- Stops rain from running down the inside of a drone's arm into its electronics. The arm falls 2.5 degrees toward them.
- The arm is a carbon tube with a 14 mm bore, open at its outer end.
- A screw enters through the tube's wall 12.5 mm from that end, and its hole may leak too.
- Three motor leads, each 3 mm over the insulation, run through the tube side by side, with their centres 3.1 mm from its axis at 120 degrees.
- In the two rear arms the leads' connectors are tucked into the tube, and reach 24 mm in from its outer end.
- It goes in from the outer end by hand, and has to come out again when an arm is changed.
- No load beyond vibration and the pull of the leads; they get warm.
- 8 a year are needed.

A soft bung does this without glue, so it can be pulled out again. Silicone stands the warmth of the leads and stays soft in the cold.

The disc is 15 mm across at its free size and goes into a 14 mm bore. That squeeze does two jobs: it seals against the tube, and it closes the three 3 mm holes on the leads. The holes lie at the leads' own spacing, which leaves 2.4 mm of rubber between them and 2.9 mm outside them.

It is 4 mm thick, a plain sheet size, so a laser cuts disc and holes together and no mould is needed for eight pieces. It is pushed in past the screw, so that water from the screw's hole stays outside as well. Its outer face goes 32 mm deep in every arm, which leaves 8 mm to the connectors in the rear ones.

The holes have no slit that could leak. The leads are therefore threaded through before their connectors go on.

The part in CadQuery (millimetres):

```python
"""Arm seal. Drawn at its free size. The bore squeezes it on to the three phase leads, so that no water runs down the arm into the box."""

import cadquery as cq

PHASE_D = 3
ARM_SEAL_D = 15
ARM_SEAL_T = 4
BULLET_R = 3.1

result = (
    cq.Workplane("XY")
    .circle(ARM_SEAL_D / 2)
    .polarArray(BULLET_R, 90, 360, 3)  # the three phases, side by side
    .circle(PHASE_D / 2)
    .extrude(ARM_SEAL_T)
)
```
